- The rail on which both fingers of an air gripper slide along Y, 3.2 mm each.
- Datum: centre of the underside, Z up.
- Fingers: 8 mm wide, soles at z 2.7, on 1.5 mm balls centred at x ±4.25, z 6.3. Fully open, their feet reach y ±19.
- Drive: a lever ball of 3.46 mm comes up from below into each finger at x 0, y ±10.5, and swings 1.6 mm either way along Y.
- Below: a body with M2.5 threads at (±8, ±14) and two 3 mm pins at (±7.8, 0), standing 3 mm high.
- Load: up to 63 N along Y on each finger at z 27.5, which presses an end ball with an estimated 3,000 MPa; or 98 N along Z.
- Room across: 25 x 42 mm. No dust cover. 10,000 a year.

A ball pressure of 3,000 MPa calls for a hard raceway, so the guide is 420 stainless at 55 HRC, good for about 3,700 MPa. It is a straight bar with a channel, which suits milling from flat stock and grinding after hardening.

At 38 mm long it covers the feet fully open. The channel is 9 mm wide, 0.5 mm clear of the fingers on each side. Each raceway flank is an arc of 0.78 mm radius that the ball touches at 45 degrees, so a finger's two rows together take load in every direction across the travel. A 0.4 mm slit relieves the root.

The lever balls need 3.46 + 3.2 = 6.7 mm along Y, so the windows are 7.5 x 4.5 mm. Counterbores sink the screw heads below the top. They leave only 0.35 mm to the raceway slits and as little to the outer sides. The pin holes are 3.05 mm, so the guide lifts off for service.

CAD program (build123d, mm):

```python
"""Guide."""

import math
from build123d import *

DRILL_POINT = 140
LEAD_IN = 0.3  # chamfer where one piece enters another
EDGE = 0.2  # broken edge
SHAFT_Y = 10.5
SCREW_X = 8
SCREW_Y = 14
PIN_X = 7.8
SCREW_SPOTS = [(sx * SCREW_X, sy * SCREW_Y) for sx, sy in ((-1, -1), (1, -1), (1, 1), (-1, 1))]
PIN_SPOTS = [(-PIN_X, 0), (PIN_X, 0)]
REAM_SHORT = 0.6  # a reamer stops so far above the drill's cone
REAM_STOCK = 0.2  # on the diameter
GUIDE_W, GUIDE_L, GUIDE_H, GUIDE_CORNER_R = 21.4, 38, 7.5, 0.4
CHANNEL_W, CHANNEL_FLOOR, CHANNEL_R = 9, 2.5, 0.3
RACE_Z = 6.3
RELIEF_W, RELIEF_END = 0.4, 1.05  # slit in the root of each raceway, and its floor from the balls' centres
MARK_Z, MARK_W, MARK_DEPTH = 3.4, 0.4, 0.25  # fine groove along each side
WINDOW_L, WINDOW_W = 7.5, 4.5
SCREW_HOLE, COUNTERBORE_D, COUNTERBORE_DEPTH = 2.7, 4.7, 2.7
PIN_SLIP_D, PIN_SLIP_DEPTH = 3.05, 3.5
FINGER_W = 8
BALL_D = 1.5
BALL_X = (FINGER_W + CHANNEL_W) / 4  # midway between finger and guide
ARCH_R, CONTACT_ANGLE = 0.52 * BALL_D, 45  # each flank is an arc that hugs the ball
ON_FLOOR = (Align.CENTER, Align.CENTER, Align.MIN)


def point_length(d):
    """Length of a drill's point."""
    return d / 2 / math.tan(math.radians(DRILL_POINT / 2))


def turned(outline):
    """A solid of revolution about Z through (radius, z) corners."""
    with BuildPart() as solid:
        with BuildSketch(Plane.XZ):
            Polygon(*outline, align=None)
        revolve(axis=Axis.Z)
    return solid.part


def blind_hole(d, depth, drill, drilled, mouth):
    """A hole down from z = 0: chamfered mouth, d as far as depth, then the pilot drill and its point."""
    return turned([(0, 0), (d / 2 + mouth, 0), (d / 2, -mouth), (d / 2, -depth), (drill / 2, -depth), (drill / 2, -drilled), (0, -drilled - point_length(drill))])


def reamed_hole(d, depth, mouth=LEAD_IN):
    return blind_hole(d, depth, round(d - REAM_STOCK, 1), depth + REAM_SHORT, mouth)


def facing(normal, points):
    """Places on a face whose outward normal is given."""
    return [Plane(origin=point, z_dir=normal).location for point in points]


def arch_centres(z, root_way):
    """Centres (x, z) of the upper and the lower flank of the raceway on the +X side, whose root points outward (1) or inward (-1)."""
    offset, angle = ARCH_R - BALL_D / 2, math.radians(CONTACT_ANGLE)
    return [(BALL_X - root_way * offset * math.cos(angle), z - flank * offset * math.sin(angle)) for flank in (1, -1)]


def raceway_section(z, root_way, stock=0.0):
    """Both ball tracks across X at height z: gothic arches, slit at the root. With stock: smaller by what grinding takes off, and not yet slit."""
    upper, lower = arch_centres(z, root_way)
    with BuildSketch(Plane.XZ) as section:
        with Locations(upper):
            Circle(ARCH_R - stock)
        with Locations(lower):
            Circle(ARCH_R - stock, mode=Mode.INTERSECT)
        if not stock:
            with Locations((BALL_X + root_way * RELIEF_END / 2, z)):
                Rectangle(RELIEF_END, RELIEF_W)
        mirror(about=Plane.YZ)
    return section.sketch


with BuildPart() as guide:
    Box(GUIDE_W, GUIDE_L, GUIDE_H, align=ON_FLOOR)
    fillet(guide.edges().filter_by(Axis.Z), GUIDE_CORNER_R)
    chamfer(guide.edges().group_by(Axis.Z)[-1], EDGE)
    with Locations((0, 0, CHANNEL_FLOOR)):
        Box(CHANNEL_W, GUIDE_L, GUIDE_H, align=ON_FLOOR, mode=Mode.SUBTRACT)
    fillet(guide.edges().filter_by(Axis.Y).group_by(Axis.Z)[1], CHANNEL_R)
    extrude(raceway_section(RACE_Z, 1), GUIDE_L / 2, both=True, mode=Mode.SUBTRACT)
    with Locations((-GUIDE_W / 2, 0, MARK_Z), (GUIDE_W / 2, 0, MARK_Z)):
        Box(2 * MARK_DEPTH, GUIDE_L, MARK_W, mode=Mode.SUBTRACT)
    with BuildSketch():  # windows for the levers
        with Locations((0, -SHAFT_Y), (0, SHAFT_Y)):
            SlotOverall(WINDOW_L, WINDOW_W, rotation=90)
    extrude(amount=CHANNEL_FLOOR, mode=Mode.SUBTRACT)
    with Locations(*[(x, y, GUIDE_H) for x, y in SCREW_SPOTS]):
        CounterBoreHole(SCREW_HOLE / 2, COUNTERBORE_D / 2, COUNTERBORE_DEPTH)
    with Locations(*facing((0, 0, -1), [(x, y, 0) for x, y in PIN_SPOTS])):
        add(reamed_hole(PIN_SLIP_D, PIN_SLIP_DEPTH), mode=Mode.SUBTRACT)

result = guide.part
```
